This rod links a crank in a robot's thigh to a pin on the shank, and so bends the knee. The two pins are parallel and 138 mm apart. On each sits a spherical bearing with an outer ring 19 mm across and 6 mm wide, inside a fork with a 9.1 mm gap. Take the line between the pins as datum. With the leg 5° past straight, the knee axle (radius 10.8 mm) stands 14.4 mm in front of that line, 39.5 mm from the lower pin. With the leg folded, a post of radius 9 mm stands 14.7 mm in front of it, 40 mm from the upper pin. The rod must touch neither. It pushes and pulls with up to 6.6 kN. Left and right legs together need 200 a year, preferably of one kind.

A straight bar 12 mm wide would run into the knee axle: 14.4 − 6 leaves 8.4 mm, and the axle needs 10.8. So the rod bows backward beside the axle, where its front edge comes to about 1 mm from the pin line. That leaves roughly 2 mm of air. Beside the post the front edge lies about 4 mm in front of the line, which clears it.

The bow costs bending. Its section is about 19 × 8 mm and sits 8.5 mm off the line, so 6.6 kN gives 114 MPa of bending and 43 MPa of direct stress. 7075 takes that easily. The 8 mm thickness leaves 0.55 mm on each side in the forks.

Both eyes have a radius of 14 mm, or 4.5 mm of metal round the bearing. They are bored in one set-up to keep the 138 mm true, with a light press fit. Lead-ins on both faces let the same rod be turned over for the other leg. It is milled from plate and anodised.

CAD program (CadQuery, mm):

```python
"""Knee rod. Y points backward. Turned over, it serves the other leg."""

import cadquery as cq

PRESS = 0.02
LEAD_IN = 0.5
THIGH = 340
KNEE_DRIVE = 202  # below the hip centre
KNEE_LINK = THIGH - KNEE_DRIVE
ROD_T, ROD_EYE_R, ROD_BEND = 8, 14, (98, -1, 19)  # the bend clears the axle: its place along the rod, its front and its back
ROD_BEARING = (19, 6, 16, 9)
EYES = [(0, 0), (KNEE_LINK, 0)]


def nearest(body, *points):
    """The upright edges nearest to the points of the plan."""
    return body.newObject(
        [body.edges("|Z").edges(cq.selectors.NearestToPointSelector((x, y, ROD_T / 2))).val() for x, y in points]
    )


along, front, back = ROD_BEND
rod = (
    cq.Workplane("XY")
    .polyline([(0, -6), (along, front), (KNEE_LINK, -9), (KNEE_LINK, 8), (along, back), (0, 6)])
    .close()
    .extrude(ROD_T)
)
rod = nearest(rod, (along, front)).fillet(12)
rod = nearest(rod, (along, back)).fillet(40)

rod = rod.union(cq.Workplane("XY").pushPoints(EYES).circle(ROD_EYE_R).extrude(ROD_T))
rod = nearest(rod, (13, -5), (12, 8), (KNEE_LINK - 12, -6), (KNEE_LINK - 9, 11)).fillet(12)

# The bearing bores with their lead-ins
rod = rod.cut(cq.Workplane("XY").pushPoints(EYES).circle((ROD_BEARING[0] - PRESS) / 2).extrude(ROD_T))
rod = rod.edges("%CIRCLE").edges(cq.selectors.RadiusNthSelector(0)).chamfer(LEAD_IN)

result = rod
```
